The last intermediate gear in a servo drives the output wheel. It turns at up to 365 rpm on a fixed, greased 1 mm pin. Take Z = 0 at the end face of the gear it rests on, which is 1.29 mm in radius; the housing's thrust face is at Z 5.7.

Input: a pinion of 7 teeth, module 0.4, 22.5°, shift +0.35, root radius 1.06, tip radius 1.9, Z −0.3 to 1.7, pushing with 11 N at stall.

Output: a wheel of 23 teeth, module 0.4, 22.5°, shift −0.35, root radius 4.02, tip radius 4.86, Z 1.7 to 5.3, which needs 32 N. It goes on last, from above.

Both centres are 6.0 mm. The housing allows a radius of 5.1 mm round the lower part and 2.05 mm near the top. A neighbouring wheel ends at Z −0.3. Make 500,000 a year.

Both meshes have 12 / 0.4 = 30 teeth in all, so this gear has a 23-tooth wheel below and a 7-tooth pinion above. At 32 N on seven small teeth, strength decides the material: PA6 with 30% glass, moulded in one piece.

The wheel needs a face of only 1.4 mm for 11 N, and that keeps it 0.3 mm under the output wheel. Its tip radius is 4.86 mm. The pinion is 4.1 mm long, so it covers the output wheel's whole 3.6 mm face. Its 0.2 mm end chamfer starts where that face ends, so it guides the wheel in without costing contact.

The gear stops at Z 5.5 and has 0.2 mm of end play. The bore is 1.04, which leaves 0.54 mm of rim under the pinion's teeth. The gates lie in the underside, outside the face that rests on the gear below, so their marks can't rub there.

The model, in CadQuery:

```python
"""Third gear, built at its height in the servo: the brief's Z 0 is z = 17.7 here."""

from math import acos, cos, hypot, pi, radians, sin, tan
import cadquery as cq

UPPER_SEAM = 15.4
LEAD_IN = 0.2
BORE_PLAY = 0.04  # of running fits, on the diameter
END_PLAY = 0.2  # of each gear stack, 0.04 to 0.36 at the limits
WELL_Z = UPPER_SEAM - 0.35  # the housing's floor under the gear that this one rests on
MESHES = ((0.2, 9, 49), (0.25, 9, 39), (0.4, 7, 23), (0.4, 7, 23))
WHEEL_FACES = (0.7, 1.2, 1.4, 3.6)
PRESSURE_ANGLE = (20, 20, 22.5, 22.5)
SHIFT = (0.7, 0.7, 0.35, 0.35)  # in modules, plus on pinions and minus on wheels
PINION_ADDENDUM = (0.75, 0.75, 0.9, 0.9)  # in modules
WHEEL_ADDENDUM = (1.35, 1.35, 1, 1)  # in modules
ROOT_GAP = (0.45, 0.25, 0.2, 0.2)  # in modules
BACKLASH = (0.055, 0.04, 0.04, 0.04)
TOOTH_CHAMFER = 0.2  # on the ends that slide into mesh
TIER_GAP = 0.3  # between one wheel and the next above
GATE_RING_R, GATE_DIMPLE_D = 1.9, 0.9  # the three gates of a compound gear lie sunk in its underside
THRUST_PAD_H = 0.15
PIN_D = 1
WHEEL_Z = [WELL_Z + THRUST_PAD_H + TIER_GAP * k + sum(WHEEL_FACES[:k]) for k in range(4)]
WHEEL_TOP = [z + face for z, face in zip(WHEEL_Z, WHEEL_FACES)]
PINION_R = [module * (teeth / 2 + PINION_ADDENDUM[k] + SHIFT[k]) for k, (module, teeth, _) in enumerate(MESHES)]
PIN_FACE_Z = WHEEL_TOP[3] + TOOTH_CHAMFER + END_PLAY  # the top case's thrust face over gear 3


def polar(radius, angle):
    return radius * cos(angle), radius * sin(angle)


def flank_foot(base_r, root_r, half_gap):
    """The radius at which a full round root runs tangent into the involute; half_gap is the angle at the base circle."""
    if root_r < base_r * (1 - sin(half_gap)) / cos(half_gap):
        return base_r
    angle = 0.6  # pressure angle at the round's centre, by Newton's method
    for _ in range(8):
        angle -= (1 / cos(angle) - tan(angle) + angle - half_gap - root_r / base_r) * (1 + 1 / sin(angle))
    return base_r * hypot(1, angle - half_gap)


def involute_teeth(z, mesh, teeth, shift, addendum, dedendum, first):
    """Outline at height z of a spur gear of that mesh, with round roots and one tooth pointing at the angle first."""
    module = MESHES[mesh][0]
    alpha, pitch_r, step = radians(PRESSURE_ANGLE[mesh]), module * teeth / 2, 2 * pi / teeth
    base_r = pitch_r * cos(alpha)
    tip_r, root_r = pitch_r + module * (shift + addendum), pitch_r + module * (shift - dedendum)
    half_at_base = (pi / 2 + 2 * shift * tan(alpha) - BACKLASH[mesh] / 2 / module) / teeth + tan(alpha) - alpha
    foot_r = flank_foot(base_r, root_r, step / 2 - half_at_base)
    radii = [foot_r + (tip_r - foot_r) * (k / 4) ** 1.5 for k in range(5)]
    flank = [(r, half_at_base - tan(acos(base_r / r)) + acos(base_r / r)) for r in radii]
    outline = cq.Workplane("XY", origin=(0, 0, z))
    for k in range(teeth):
        middle = radians(first) + k * step
        rising = [polar(r, middle - half) for r, half in flank]
        falling = [polar(r, middle + half) for r, half in reversed(flank)]
        outline = (
            outline.spline(rising)
            .threePointArc(polar(tip_r, middle), falling[0])
            .spline(falling)
            .threePointArc(polar(root_r, middle + step / 2), polar(foot_r, middle + step - flank[0][1]))
        )
    return outline.close()


def pinion_plan(mesh, z):
    """The pinion of a mesh, with a tooth toward its wheel."""
    teeth, dedendum = MESHES[mesh][1], WHEEL_ADDENDUM[mesh] + ROOT_GAP[mesh]
    return involute_teeth(z, mesh, teeth, SHIFT[mesh], PINION_ADDENDUM[mesh], dedendum, -90 if mesh == 2 else 90)


def wheel_plan(mesh, z):
    """The wheel of a mesh, with a gap toward its pinion."""
    teeth, dedendum = MESHES[mesh][2], PINION_ADDENDUM[mesh] + ROOT_GAP[mesh]
    first = (90 if mesh == 2 else -90) + 180 / teeth
    return involute_teeth(z, mesh, teeth, -SHIFT[mesh], WHEEL_ADDENDUM[mesh], dedendum, first)


def toothed_pinion(mesh, start, end, size=TOOTH_CHAMFER):
    """Teeth from the height start up to the height end, where they are chamfered."""
    length, end_r = end - start, PINION_R[mesh] - size
    cone = cq.Solid.makeCone(end_r + length, end_r, length, cq.Vector(0, 0, start))
    return pinion_plan(mesh, start).extrude(length).intersect(cq.Workplane(obj=cone))


def lead_in(x, y, z, diameter, size):
    """The cone that chamfers the mouth, facing down at height z, of a hole."""
    return cq.Workplane(obj=cq.Solid.makeCone(diameter / 2 + size, diameter / 2, size, cq.Vector(x, y, z)))


def gate_places():
    return [polar(GATE_RING_R, radians(angle)) for angle in (30, 150, 270)]


mesh = 2
shaft = PIN_D
top = PIN_FACE_Z - END_PLAY

gear = (
    wheel_plan(mesh, WHEEL_Z[mesh])
    .extrude(WHEEL_FACES[mesh])
    .union(toothed_pinion(mesh + 1, WHEEL_TOP[mesh], top))
    .faces(">Z")
    .workplane(origin=(0, 0, top))
    .hole(shaft + BORE_PLAY)
    .cut(lead_in(0, 0, WHEEL_Z[mesh], shaft + BORE_PLAY, LEAD_IN / 2))
)
for x, y in gate_places():
    gear = gear.cut(lead_in(x, y, WHEEL_Z[mesh], GATE_DIMPLE_D - LEAD_IN, LEAD_IN / 2))

result = gear
```
